Workshop fitters want to bolt their own supports for odd sheets to a vacuum tool, and this crosspiece gives them two places to do so, 213 mm either side of the tool's beam. The beam is a 50.8 mm square tube; two M8 bolts, 60 mm long and 22 mm apart across the tool, come through it from behind and must hold the crosspiece without nuts. Each support hangs on one M8 bolt and may carry 125 N, and 120 crosspieces are needed a year.

Flat bar is enough for this load. From the nearer beam bolt to a support is 202 mm, so the moment is 125 x 0.202 = 25 N·m. A plate 62 mm wide and 7.94 mm thick sees 45 MPa beside that bolt's hole and bends by about 0.6 mm.

The thickness also serves the fastening. It gives the two beam bolts one full diameter of thread, and 60 mm bolts through the 50.8 mm beam fill it and end about 1 mm beyond. No nuts stand on the side that faces the sheet.

Its length of 500 mm leaves 37 mm beyond each support's hole. Those holes are 9 mm, clear for M8. The corners have a 10 mm radius, because the bar moves past people at hand height. It is laser cut from S235, tapped and painted.

The part in FreeCAD (millimetres):

```python
"""Bare bar."""

import FreeCAD as App
import Part
from FreeCAD import Vector

T8 = 7.94
BAR_L = 500
BAR_W = 62
BAR_R = 10
BAR_BOLT = 11
CUP_Z = 213
SPARE_HOLE = 9


def holes(plate, points, d, t):
    return plate.cut([Part.makeCylinder(d / 2, t + 2, Vector(x, y, -1)) for x, y in points])


def square_plate(length, width, r, t, *groups):
    plate = Part.makeBox(length, width, t, Vector(-length / 2, -width / 2, 0))
    if r:
        corners = [e for e in plate.Edges if e.BoundBox.ZLength > t / 2]
        plate = plate.makeFillet(r, corners)
    for points, size in groups:
        plate = holes(plate, points, size, t)
    return plate


BAR_HOLES, CUP_HOLES = [(0, -BAR_BOLT), (0, BAR_BOLT)], [(0, -CUP_Z), (0, CUP_Z)]
hole = SPARE_HOLE

result = square_plate(BAR_W, BAR_L, BAR_R, T8, (BAR_HOLES, 8), (CUP_HOLES, hole))
Part.show(result)
```
